A seafloor lander stands on three legs. Near the floor, a flat centre ring ties their feet together. This part joins the ring to one vertical rod and one radial rod. Twelve are needed a year.

Heights are from the ring's top face, radii from the lander's axis.
- The ring is 3 mm thick, Ø260 outside and Ø170 inside. Its opening must stay clear for a chain.
- The vertical M10 rod passes through the ring at radius 108.
- The radial M10 rod lies 18 mm above the ring, in the same vertical plane, and runs outward to a foot at radius 286. Its inner end is at radius 133.
- Both rods must be adjustable along their length and then locked, with ordinary spanners.
- Load: 1 kN along the radial rod, either way, when a foot is knocked on deck.
- Months in sea water beside other stainless parts.

Two crossing rods that must be adjusted and locked want nuts on both faces of a wall, and so a hollow block with open sides. A length of box section is that already. A solid block would need deep pockets milled for the same nuts.

I use 316 box, 60 x 40 mm with 3 mm walls, sawn 45 mm long. It lies from radius 92 to 152, clear of the ring's opening. The 54 x 34 mm inside is open at both ends for nuts and spanner.

One Ø11 hole passes through floor and roof, 16 mm from the inner end, for the vertical rod. Another goes through the outer wall only, 18 mm above the base.

That outer wall is the weak place. As a strip 34 mm long, held at both ends, it sees 1,000 × 34 / 8 = 4,250 N mm. Beside the hole 34 mm of width is left, which gives 83 MPa. If the corners gave way like hinges it would be 167 MPa, still under the steel's 205 MPa yield.

The model, in build123d:

```python
"""End block. A length of box section; x points outward from the chain.

The origin is the block's middle, 20 mm above the ring's top face and 122 mm from the lander's axis.
spoke_z (the radial rod) and ring_z (the ring's underside) are heights above the seabed.
"""

from build123d import *

sheet = 3
clear = {3: 3.4, 4: 4.5, 5: 5.5, 6: 6.6, 8: 9, 10: 11}  # clearance holes, ISO 273 medium
spoke_z = 202
ring_z = 181
block_l, block_h, block_w, block_r = 60, 40, 45, 92
hanger_r = 108
DOWN = (Align.CENTER, Align.CENTER, Align.MAX)
CUT = Mode.SUBTRACT


def facing(origin, way):
    """A place whose z points along way."""
    return Location(Plane(origin=origin, z_dir=way))


with BuildPart() as p:
    with BuildSketch(Plane.XZ):
        RectangleRounded(block_l, block_h, sheet + 1)
        RectangleRounded(block_l - 2 * sheet, block_h - 2 * sheet, 1, mode=CUT)
    extrude(amount=block_w / 2, both=True)
    with Locations((hanger_r - block_r - block_l / 2, 0, 0)):
        Cylinder(clear[10] / 2, block_h, mode=CUT)
    with Locations(facing((block_l / 2, 0, spoke_z - ring_z - sheet - block_h / 2), (1, 0, 0))):
        Cylinder(clear[10] / 2, 2 * sheet, align=DOWN, mode=CUT)

result = p.part
```
